- Clamps a toy quadcopter together: lower shell, circuit board and upper shell, at four places.
- Measured from the face under the head: 1.4 mm of nylon, then 1.0 mm of board, both with 1.4 mm holes.
- Beyond them is an ABS boss, 2.8 mm in diameter, with a plain blind hole of 0.95 mm, 3.1 mm deep. Its mouth narrows from 1.4 mm to 0.95 mm over the first 0.2 mm.
- The head lies at the bottom of a well about 2.5 mm wide. A push-in peg comes to 2.5 mm from the seat.
- It must hold through falls of 1 m and stand a few openings for repair.
- Hand benches drive 800,000 a year, and inserts or nuts would cost too much.

With no nut or insert, the screw has to form its own thread in the ABS. I buy a standard 1.2 x 5 thread-forming steel screw, cold headed and with a rolled thread.

The length follows from the stack: 5 - 1.4 - 1.0 = 2.6 mm enters the boss. Without the tapered tip and the hole's wide mouth, 2.6 - 0.6 - 0.2 = 1.8 mm of it holds, which is four and a half turns of full thread at 0.4 mm pitch, and 0.5 mm stays free at the bottom of the hole. The last 0.6 mm tapers, so that it finds the pilot through the board.

The pan head is 2.0 mm across. It drops freely down the well and still bears on a ring 0.3 mm wide round the 1.4 mm hole. At 0.6 mm high it stays well clear of the peg. A PH000 cross recess keeps the screw centred on the driver deep in the well.

The model, in CadQuery:

```python
"""Screw. Thread-forming pan head with a cross recess; the shank points to -z."""

import cadquery as cq

SCREW_D = 1.2
SCREW_L = 5
SCREW_HEAD_D = 2.0
SCREW_HEAD_H = 0.6

screw = (
    cq.Workplane("XZ")
    .polyline([(0, -SCREW_L), (0.25, -SCREW_L), (SCREW_D / 2, 0.6 - SCREW_L), (SCREW_D / 2, 0), (SCREW_HEAD_D / 2, 0),
               (SCREW_HEAD_D / 2, SCREW_HEAD_H - 0.2), (SCREW_HEAD_D / 2 - 0.25, SCREW_HEAD_H), (0, SCREW_HEAD_H)])
    .close()
    .revolve(360, (0, 0, 0), (0, 1, 0))
)

slot = (
    cq.Workplane("XZ")
    .polyline([(-0.65, SCREW_HEAD_H), (0, -0.1), (0.65, SCREW_HEAD_H)])
    .close()
    .extrude(0.3 / 2, both=True)
)

result = screw.cut(slot).cut(slot.rotate((0, 0, 0), (0, 0, 1), 90))
```
